Upper cover of a bench laboratory instrument. Datum: x from the centre plane, y from the front, z from the bench, in mm.
- Goes over a base tub 250 x 400 at its rim (z 62), centred at y 205.
- Base towers end at (±109, 60, 108) and (±45, 391, 152); 4.2 mm tapping screws rise 13.5 above them.
- Control panel 228 x 130 x 1.8 at 45 degrees, lower edge at y 6, z 75. Its M3 studs sit 109 either side of centre, 20 and 110 up the slope. Behind it, boards 200 wide span 7 to 114.
- Deck 153 x 175, top at z 172, centred at y 199.5, with a foam seal pressing up round it.
- Warm air leaves sideways at y 125 to 249, above z 110.
- Card guide: 78 wide, to z 39.5, front centre.
- Mains inlet: 31 x 51.5, rear, centred at x 97, z 62.
- Carries the open lid, under 2 kg, at (±50, 322).
- Mains inside; wiped with ethanol. Bench width 300.
- 1,500 a year.

The cover needs a sloped recess, a large top opening, air slots and screw bosses at two heights. One moulding gives all of that, and flame-retardant PC-ABS suits a mains enclosure. Walls are 3.5 mm with 1.5 degrees of draft; the outside is 260 x 410 at the rim.

I arrange the openings so that the mould opens straight. The 24 air slots on each side are 2.5 to 3.6 mm wide, too narrow for a finger, and run from the top edge down to z 122, so they break out through the side wall without slides. The notches for card guide and inlet are open to the rim. The panel's recess is chamfered at its upper edge, because a square 45 degree step would lock in the tool. Only the four 3.4 mm stud holes lie across the pull, and these are drilled in a jig.

The deck's opening leaves about 0.7 mm all round. Bosses 8.5 mm across reach down to the towers, with 3.2 mm holes 16 deep for the screws.

The model, in CadQuery:

```python
"""Housing."""

from math import radians, tan
import cadquery as cq

WIDTH, DEPTH, RIM_Z, DECK_Z, BLOCK_Y = 260, 410, 27, 172, 187
SLOPE_Z = 69  # where the 45 degree panel meets the front
WALL, DRAFT, EDGE_R = 3.5, 1.5, 6
VENT_Y, VENT_PITCH, VENTS, VENT_X = 116, 6, 24, 114.5
VENT_Z = 122  # lower end of the slots
REAR_RIM_Z = 58  # the rear wall is cut back for the base
TOWERS = [(-109, 60, 108), (109, 60, 108), (-45, 391, 152), (45, 391, 152)]
GUIDE_W = 78
GUIDE_TOP = 39.5
PANEL_Y, PANEL_W, PANEL_H = 6, 228, 130
PANEL = cq.Plane((0, PANEL_Y, SLOPE_Z + PANEL_Y), (1, 0, 0), (0, -1, 1))
FOIL_T = 0.3
PLATE_T = 1.5
PANEL_STUDS = [(u, v) for u in (-109, 109) for v in (20, 110)]
INLET_X = 97
INLET_Z = 62
DECK_W = 153
DECK_Y0 = -75
DECK_Y1 = 100
DECK_GAP = 0.7


def lean(height, angle):
    return abs(height) * tan(radians(angle))


def boss(d, root, end, draft=0.5):
    """A drafted round boss or hole along z, d across at its free end."""
    return (
        cq.Workplane("XZ")
        .polyline([(0, root), (d / 2 + lean(end - root, draft), root), (d / 2, end), (0, end)])
        .close()
        .revolve(360, (0, 0, 0), (0, 1, 0))
    )


def rib(length, width, root, end, draft=0.5, r=0):
    """A drafted rib or pocket along z, length x width at its free end."""
    more = lean(end - root, draft)
    foot = cq.Sketch().rect(length + 2 * more, width + 2 * more)
    tip = cq.Sketch().rect(length, width)
    if r:
        foot = foot.vertices().fillet(r + more)
        tip = tip.vertices().fillet(r)
    return (
        cq.Workplane("XY", origin=(0, 0, root))
        .placeSketch(foot, tip.moved(cq.Location((0, 0, end - root))))
        .loft(ruled=True)
    )


def hull(profile, width, rim, draft, r, inset=0):
    """A cover's rounded body from its side profile, or with inset the room inside it."""
    side = cq.Workplane("YZ").polyline(profile).close()
    if inset:
        side = side.offset2D(-inset, "intersection")
    half = width / 2 - inset
    front = (
        cq.Workplane("XZ")
        .polyline([
            (-half - lean(50, draft), rim - 50),
            (half + lean(50, draft), rim - 50),
            (half - lean(200, draft), rim + 200),
            (-half + lean(200, draft), rim + 200),
        ])
        .close()
        .extrude(2 * DEPTH, both=True)
    )
    above_rim = cq.Workplane("XY", origin=(0, 0, rim)).box(
        4 * DEPTH, 4 * DEPTH, DEPTH, centered=(True, True, False)
    )
    return (
        side.extrude(width, both=True)
        .intersect(front)
        .edges("not <Z")
        .fillet(r - inset)
        .intersect(above_rim)
    )


def housing_hull(inset=0):
    low, front = RIM_Z - 20, lean(SLOPE_Z - RIM_Z, DRAFT)
    side = [
        (-lean(20, DRAFT), low),
        (DEPTH + lean(20, DRAFT), low),
        (DEPTH - lean(DECK_Z - RIM_Z, DRAFT), DECK_Z),
        (DECK_Z - SLOPE_Z, DECK_Z),
        (front, SLOPE_Z + front),
    ]
    return hull(side, WIDTH, RIM_Z, DRAFT, EDGE_R, inset)


def housing_room():
    room = housing_hull(WALL)
    for x, y, z in TOWERS:
        room = room.cut(boss(8.5, DECK_Z, z).translate((x, y, 0)))
        room = room.union(boss(3.2, z, z + 16).translate((x, y, 0)))
    return (
        room.union(rib(GUIDE_W + 1.5, 16, RIM_Z, GUIDE_TOP + 0.6, 3))  # card guide
        .union(rib(WIDTH - 28, 16, RIM_Z, REAR_RIM_Z, 3).translate((0, DEPTH, 0)))
        .union(rib(31, 18, RIM_Z, INLET_Z + 27, 1.5).translate((INLET_X, DEPTH, 0)))
    )


drilled = True

housing = housing_hull().cut(housing_room())

# the panel's recess; its upper edge is chamfered to leave the mould
depth = FOIL_T + PLATE_T
recess = (
    cq.Workplane(PANEL)
    .workplane(offset=-depth)
    .center(0, PANEL_H / 2)
    .rect(PANEL_W + 1, PANEL_H + 1)
    .workplane(offset=2 * depth)
    .center(0, 1.1 * depth)
    .rect(PANEL_W + 1.4, PANEL_H + 1 + 2.2 * depth)
    .loft(ruled=True)
)
housing = housing.cut(recess)
housing = housing.cut(rib(206, 84, DECK_Z, SLOPE_Z).translate((0, 54.5, 0)))

deck = rib(
    DECK_W + 2 * DECK_GAP, DECK_Y1 - DECK_Y0 + 2 * DECK_GAP, DECK_Z + 1, DECK_Z - 5, 1, 2 + DECK_GAP
)
housing = housing.cut(deck.translate((0, BLOCK_Y + (DECK_Y0 + DECK_Y1) / 2, 0)))

vents = (
    cq.Workplane("XY")
    .pushPoints([
        (side * (VENT_X + 10), VENT_Y + k * VENT_PITCH) for side in (-1, 1) for k in range(VENTS)
    ])
    .eachpoint(rib(19, 2.5, DECK_Z + 1, VENT_Z, 0.6).val())
)
housing = housing.cut(vents)

if drilled:
    housing = housing.cut(
        cq.Workplane(PANEL).pushPoints(PANEL_STUDS).circle(1.7).extrude(WALL + 0.5, both=True)
    )

result = housing
```
